A removable cargo body is clamped down on its hull by over-centre latches. This part is what the latch pulls on. Measure from the axis of the latch's cross bar when shut.
- The bar is 6 mm round, held between two legs 42 mm apart, and pulls down with up to 9 kN.
- The body's flat underside is 45 mm above the axis.
- The hull's wall is 52 mm forward. Its lid's top is 33 mm above the axis, which leaves a 12 mm gap under the body.
- The latch's bracket reaches to 12 mm forward and 29 mm below the axis.
- A sill hangs 27 mm to the rear.
- Opening the lever by its 55° lifts the bar by 5.4 mm; it must then swing away to the rear.
- Mud and vibration; 1,200 a year.

A flat hook of 12 mm S355, cut by laser and welded edge-on under the body, fits between the latch's legs. The throat is 6.5 mm wide for the 6 mm bar. A lip rises 5 mm above the seat, so vibration can't shake the bar out, yet the opening lever lifts it clear, by 0.4 mm at first and by more as it swings out.

The bar pulls outside the hull, while the body needs a long weld. The hook therefore has a tail that runs forward 88 mm from the bar, 6 mm deep at its tip, in the 12 mm gap over the lid. That makes the weld 85 mm long.

Level with the seat, the shank is 25.7 mm wide. At 9 kN it sees 145 N m of bending and 29 MPa of tension, 139 MPa together against a yield of 355. The section slanting down from the seat's corner to the foot is weaker. At its worst it is 12.9 mm long and sees 60 N m of bending and 30 MPa of tension, 210 MPa together. That section sets the thickness and the steel: in 8 mm S235 it would see 314 MPa, a third over that steel's yield of 235, and the hook would yield there at the latch's full rating. The hook is to be tested at the full rating. The foot ends 14 mm below the axis, clear of the bracket.

The model, in FreeCAD:

```python
"""Latch hook, drawn lying flat. The axis of the latch's cross bar passes through the origin; X runs to the rear, Y up."""

import math

import FreeCAD as App
import Part
from FreeCAD import Vector

HULL_TOP = 507
LID_T = 3
LID_Z = HULL_TOP
LATCH_Z = 405
BAIL_Y = 72  # short enough to swing in under the sill with the lever open
HOOK_T, HOOK_TAIL, HOOK_LIP, BAIL_D, THROAT = 12, 88, 2, 6, 6.5  # in S355, for the section from the seat's corner to the foot
BEARER_T = 12
TROUGH_Z = LID_Z + LID_T + BEARER_T


def outline(points, radii=None):
    """A polygon; radii rounds the corners with those numbers."""
    radii = radii or {}
    corners = [Vector(x, y, 0) for x, y in points]
    runs = []  # per corner: the point itself, or start, middle and end of its arc
    for k, corner in enumerate(corners):
        if k not in radii:
            runs.append([corner])
            continue
        radius = radii[k]
        back = (corners[k - 1] - corner).normalize()
        ahead = (corners[(k + 1) % len(corners)] - corner).normalize()
        half = back.getAngle(ahead) / 2
        inward = (back + ahead).normalize()
        runs.append([corner + back * (radius / math.tan(half)),
                     corner + inward * (radius / math.sin(half) - radius),
                     corner + ahead * (radius / math.tan(half))])
    edges = []
    for k, run in enumerate(runs):
        edges.append(Part.LineSegment(runs[k - 1][-1], run[0]).toShape())
        if len(run) == 3:
            edges.append(Part.Arc(*run).toShape())
    return Part.Face(Part.Wire(edges))


top, flank, seat = TROUGH_Z - LATCH_Z - BAIL_Y, THROAT / 2, -BAIL_D / 2
profile = outline([(-HOOK_TAIL, top), (-HOOK_TAIL, top - 6), (-46, top - 10), (-24, -14), (13, -14), (13, HOOK_LIP), (flank, HOOK_LIP), (flank, seat),
                   (-flank, seat), (-flank, top)], {2: 8, 3: 8, 4: 6})

result = profile.extrude(Vector(0, 0, HOOK_T))
Part.show(result)
```
